A vibrating feeder table is balanced by two equal masses that swing against it at 45.5 Hz. Design one of them; 120 are needed a year.

Datum: the drive's middle, x outward, z = 0 at the seat.

- Mass: 11 kg, within 0.5 kg.
- It stands on a spring head with two M8 threads, 20 deep, at (249.6, -4.2) and (255.5, 14.9). The head pushes with 1.1 kN each way, level.
- A 15 mm tie plate, top at z = 0, reaches under it as far as x = 219. It has four 9 mm holes at x = 183 and 207, y = ±45, open from below.
- Room: x 168 to 361, y ±67, z 0 to 70. The walls of this room swing 0.75 mm against the mass's own 0.8 mm.
- The spring head can be screwed from above only.
- Dry hall, two shifts.

Eleven kilograms must fit a room of 193 x 134 x 70 mm. Aluminium filling all of it would weigh 4.9 kg, so the mass is steel. A block of 180 x 120 x 65 mm weighs 10.9 kg after drilling and leaves at least 5 mm on every side, far more than the 1.55 mm of relative swing.

Bright S235 bar already has flat, true faces. It is sawn to length, drilled, tapped and zinc-plated; no face needs milling.

Two M8 screws go down through the block into the spring head. Their heads sit in counterbores 14 wide and 9 deep, so nothing stands up towards the tray. Clamped with about 16 kN each, they hold 2 x 16 x 0.15 = 4.8 kN by friction, against 1.1 kN.

Four blind M8 threads, 18 deep, take the tie plate's screws from below. They sit at the inner end, because the plate reaches only there.

CAD program (OpenSCAD, mm):

```openscad
// Table counterweight. Its origin is the middle of its underside, 263 out from the drive's middle; x points outward.

$fn = 96;

LEAF_T = 1.5;
SHIM_T = 0.5;
BLOCK_T = 25;
BLOCK_HOLES = [10, 10];

weight_pack = [270, 0];
leaves = 6;  // in each pack under the counterweight
skew = -17;  // how many degrees the packs are turned about the upright
weight = [180, 120, 65];  // a counterweight's block
weight_x = 263;  // and that block's middle

// M8
thread = 8;
pitch = 1.25;
hole = 9;
head = 13;

tapped_depth = 18;
sunk = 9;  // the depth of a counterbore
eps = 0.01;

stack = leaves * (LEAF_T + SHIM_T) - SHIM_T;
// A spring block is drawn for a pack of no thickness, and stands so far out from its pack's middle.
block_shift = stack / 2;
block_screw_x = BLOCK_T / 2;

// A blind tapped hole, upward from z = 0.
module tapped(d, depth, pitch) {
    r = (d - pitch) / 2;
    end = depth + 3 * pitch;
    rotate_extrude()
        polygon([[0, -eps], [d / 2, -eps], [d / 2, depth], [r, depth], [r, end], [0, end + 0.6 * r]]);
}

// A counterbored clearance hole, through the block from its top.
module clear() {
    translate([0, 0, -eps])
        cylinder(d = hole, h = weight.z + 2 * eps);
    translate([0, 0, weight.z - sunk])
        cylinder(d = head + 1, h = sunk + eps);
}

// The screws of one block, about its middle: they hold it to the tie plate from below.
module weight_screws() {
    for (x = [-12, 12], y = [-45, 45])
        translate([22 - weight.x / 2 + x, y, 0])
            children();
}

// The screws of the heads of the pack under the counterweight.
module pack_screws() {
    translate([weight_pack.x - weight_x, weight_pack.y, 0])
        rotate([0, 0, skew])
            for (v = [-BLOCK_HOLES.y, BLOCK_HOLES.y])
                translate([-(block_shift + block_screw_x), v, 0])
                    children();
}

difference() {
    translate([-weight.x / 2, -weight.y / 2, 0])
        cube(weight);
    weight_screws() tapped(thread, tapped_depth, pitch);
    pack_screws() clear();
}
```
